Between a robot joint's reducer and its motor we need a wall that lines the two up and keeps the grease on its own side.

Zero is the rear face of the reducer's fixed ring, 85 across and 10 thick. Twelve M4 screws on a 75 circle, from 30° and evenly spaced, come from the motor's side through you and the ring into the gear case, whose rim covers the ring's first 4.4 mm. They go in with sealing threadlocker, on the thread and under the head. A 1.5 mm O-ring goes round the ring's middle. Within 64 across, the gear turns level with zero, and its 27 mm hub stands out 2.

The motor case, 84.96 across, starts at 11 with a wall from radius 35 outward. Four M3 screws from it reach about 8 into you, on a 78 circle at 45°. The rotor's front bearing, a sealed one of 25 x 37 x 7, sits from 4 to 11 and takes 130 N toward the gear.

It enters through a 91 mm opening. 600 a year.

Reducer, bearing and motor all centre on this piece, so I turn it from hollow 6061 bar, 89 across, and then drill, counterbore and tap it on the mill.

A 2 mm skirt fits the reducer's ring with 0.01 of play and covers 4.4 of its 10 mm. With the gear case's rim it leaves a 1.2 mm gap, which squeezes the 1.5 mm O-ring by a fifth. On the other side a recess of 85, 2 deep, takes the motor case.

The wall is 11 thick under the screws. Their heads sink 4.5, since the motor case stands right on top of them, and 6.5 mm stays underneath. The M3 threads lie midway between the M4 holes and are blind, so no grease gets past them. The M4 holes go right through, and the sealing threadlocker under the screws' heads closes them.

The bearing's seat is 37.02, with room to bond the outer ring. A lip 1.5 thick takes its 130 N. A relief 67 across and 2.5 deep leaves 0.5 over the turning hub.

The model, in CadQuery:

```python
"""Large front flange. The rear face of the reducer's ring, zero in the brief, lies at z = -10.7 here; the motor is toward +z."""

import math
import cadquery as cq

GEAR_PILOT = 0.01
LEAD = 0.5  # lead-in chamfer
BEARING_PLAY = 0.02
GLAND_H = 1.2
SPLINE_START = 30
TIE_START = 45

flange_d = 89
spline_d, spline_h = 85, 10
spline_bolts, spline_pcd = 12, 75
clear_d = 67
wave_hub = 2
bearing_d, bearing_h = 37, 7
bearing_lip = 33
motor_case_d = 85
tie_m, tie_pcd, tie_screw = 3, 78, 50

# the stack, from the output to the cap
spline_top = -10.7
low = spline_top - (spline_h - GLAND_H) / 2
wave_top = spline_top + wave_hub
bearing_z = wave_top + 2
motor_z = bearing_z + bearing_h
top = motor_z + 2
brake_z = 42.8

# M4 screws into the spline, M3 tie screws
clearance, head_bore, head_depth = 4.5, 7.5, 4.5
tie_pitch, tie_drill = 0.5, 2.5

# body, bored from the motor's side and then from the reducer's
flange = (
    cq.Workplane("XY", origin=(0, 0, low))
    .circle(flange_d / 2)
    .extrude(top - low)
    .faces(">Z").workplane().hole(motor_case_d, top - motor_z)
    .faces(">Z").workplane().hole(bearing_d + BEARING_PLAY, top - bearing_z)
    .faces(">Z").workplane().hole(bearing_lip)
    .faces("<Z").workplane().hole(spline_d + GEAR_PILOT, spline_top - low)
    .faces("<Z").workplane().hole(clear_d, wave_top + 0.5 - low)
)

flange = flange.faces("<Z or >Z").edges().chamfer(0.3)
bearing_mouth = cq.selectors.BoxSelector(
    (-20, -20, motor_z - 0.1), (20, 20, motor_z + 0.1), boundingbox=True
)
flange = flange.edges(bearing_mouth).chamfer(LEAD)

# counterbored holes for the spline's screws
motor_face = cq.Workplane("XY", origin=(0, 0, motor_z))
flange = (
    flange.copyWorkplane(motor_face)
    .polarArray(spline_pcd / 2, SPLINE_START, 360, spline_bolts)
    .cboreHole(clearance, head_bore, head_depth)
)

# blind tapped holes for the tie screws
tie_depth = tie_screw + 0.8 - brake_z + motor_z
drill_depth = tie_depth + 3 * tie_pitch  # how far the drill's full diameter goes
tie_hole = (
    cq.Workplane("XZ")
    .polyline([
        (0, 0),
        (tie_m / 2, 0),
        (tie_m / 2, -tie_depth),
        (tie_drill / 2, -tie_depth),
        (tie_drill / 2, -drill_depth),
        (0, -drill_depth - tie_drill / 2 * math.tan(math.radians(20))),
    ])
    .close()
    .revolve(360, (0, 0), (0, 1))
    .val()
)
tie_holes = (
    cq.Workplane("XY", origin=(0, 0, motor_z))
    .polarArray(tie_pcd / 2, TIE_START, 360, 4)
    .eachpoint(lambda loc: tie_hole.moved(loc), True)
)

result = flange.cut(tie_holes)
```
